- Passes the force of a locknut to the inner ring of a ball screw's bearing.
- Datum: the outer face of that ring, on the screw's axis. The ring is 10 mm inside and 15.1 mm outside.
- Slides over the screw's M10 × 1 thread.
- Turns inside a fixed cover that is 4 mm thick from the datum, with a 14.5 mm bore. The cover's M3 screws pass through 3.4 mm holes, which let it sit 0.2 mm off centre.
- The locknut, 16 mm across flats, must turn clear of that cover.
- Axial load up to 2,160 N, besides a light preload.
- Needed: 600 a year, three in each robot.

The nut is wider than the cover's bore, so something has to reach through and hold it off. A length of 5 mm puts the nut 1 mm above the 4 mm cover.

The outside is 14 mm, 0.25 mm clear of the cover all round when both are central. The bore is 10.1 mm, which slips over the thread and still keeps the ring nearly central, within 0.05 mm. With the cover 0.2 mm off the other way, nothing is left of the gap and the spacer rubs. So the cover must be centred round the spacer before its screws are tightened. The nut's end has 0.3 mm chamfers inside and out, so its contact face runs from 10.7 to 13.4 mm, or 51 mm². At 2,160 N that is 42 N/mm², little for steel. The bearing's end stays sharp-edged, for the full face.

Free-cutting steel bar suits such a ring: faced, bored and parted off on a lathe. The parted end is then faced too, parallel to the other within 0.01 mm, and deburred: a skew spacer would tilt the bearing's ring and bend the screw.

CAD program (FreeCAD, mm):

```python
"""Spacer."""

import FreeCAD as App
import Part
from FreeCAD import Vector

SPACER = (14, 5)
SPACER_BORE = 10.1
SPACER_EDGE = 0.3

bore, r, t, e = SPACER_BORE / 2, SPACER[0] / 2, SPACER[1], SPACER_EDGE
spacer = Part.makeCylinder(r, t).cut(Part.makeCylinder(bore, t + 2, Vector(0, 0, -1)))
top_edges = [edge for edge in spacer.Edges if abs(edge.CenterOfMass.z - t) < 1e-4]
spacer = spacer.makeChamfer(e, top_edges)

result = spacer
Part.show(result)
```
